This is the upper front member of a mower's welded frame, 800 mm wide. It meets two side rails of 60 wide x 50 high tube, 2 mm wall, centred 370 mm either side of the middle, and stands on an upright at each end; tops and outer faces are flush. From the middle of its front face, a sensor bracket is held by two 4.2 mm tapping screws at ±56 mm, 12 mm below mid-height. The sensor's lead enters at +96 mm and must leave downward at +325 mm. A stop button's lead arrives from inside the right side rail and leaves downward at the centre, where the button's 100 mm wide bracket joins the rear face. Both leads are 4 mm thick and must be protected. Someone may lean on the rail with 800 N. Outdoor use; 20 a year.

The leads decide the ends. Mitred at 45°, the tube keeps its bore open into the side rails, so a cable turns the corner inside, and no open end is left to cap. I take the neighbours' 60 x 50 x 2 mm S235 tube, sawn to 800 mm on the outer face and 680 mm on the inner.

Leaning on the middle gives 800 x 0.68 / 4 = 136 N m. The 12 mm hole underneath lies just there and leaves about 5740 mm³, so 24 MPa. At the hole's edge it is up to three times that, 71 MPa, still far below the 235 MPa at which S235 yields.

All holes go through one wall only and are drilled in a jig:
- 12 mm for a grommet where each lead passes: one in front, two underneath;
- 3.3 mm pilots for the tapping screws;
- a 20 mm hole in front at +368 mm, in line with the right side rail, through which the fitter draws the lead round the corner. A plug closes it.

The part in CadQuery (millimetres):

```python
"""Front top rail, about the middle of the tube: +x is toward the right side rail, +y is aft, and the front face lies at y = -30."""

import cadquery as cq

RAIL_W, RAIL_H, TUBE_WALL, TUBE_R = 60, 50, 2, 3
FRAME_W = 800
TOP_Z = 625
TOP_MID = TOP_Z - RAIL_H / 2
DROP_X = 325
GROMMET_HOLE = 12
SENSOR_TAB_X = 56
SENSOR_TAB_Z = 588
SENSOR_LEAD_X, PLUG_X, PLUG_D = 96, 368, 20

length = FRAME_W


def tube(w, h):
    bore = (
        cq.Workplane("XY")
        .box(length, w - 2 * TUBE_WALL, h - 2 * TUBE_WALL)
        .edges("|X")
        .fillet(TUBE_R - TUBE_WALL)
    )
    return cq.Workplane("XY").box(length, w, h).edges("|X").fillet(TUBE_R).cut(bore)


def drill(face, spots, d, depth):
    """Cutters for holes of one size, from a workplane on the tube's face; depth is along its normal."""
    return face.pushPoints(spots).circle(d / 2).extrude(depth)


plan = (
    cq.Workplane("XY")
    .polyline([
        (-length / 2 - 1, -RAIL_W / 2 - 1),
        (length / 2 + 1, -RAIL_W / 2 - 1),
        (length / 2 - RAIL_W - 1, RAIL_W / 2 + 1),
        (-length / 2 + RAIL_W + 1, RAIL_W / 2 + 1),
    ])
    .close()
    .extrude(RAIL_H, both=True)
)

front = cq.Workplane("XZ", origin=(0, -RAIL_W / 2, 0))
bottom = cq.Workplane("XY", origin=(0, 0, -RAIL_H / 2))
sensor_tab_spots = [(s * SENSOR_TAB_X, SENSOR_TAB_Z - TOP_MID) for s in (1, -1)]

result = (
    tube(RAIL_W, RAIL_H)
    .intersect(plan)
    .cut(drill(front, [(SENSOR_LEAD_X, 0)], GROMMET_HOLE, -TUBE_WALL))
    .cut(drill(front, [(PLUG_X, 0)], PLUG_D, -TUBE_WALL))
    .cut(drill(front, sensor_tab_spots, 3.3, -TUBE_WALL))
    .cut(drill(bottom, [(x, 0) for x in (0, DROP_X)], GROMMET_HOLE, TUBE_WALL))
)
```
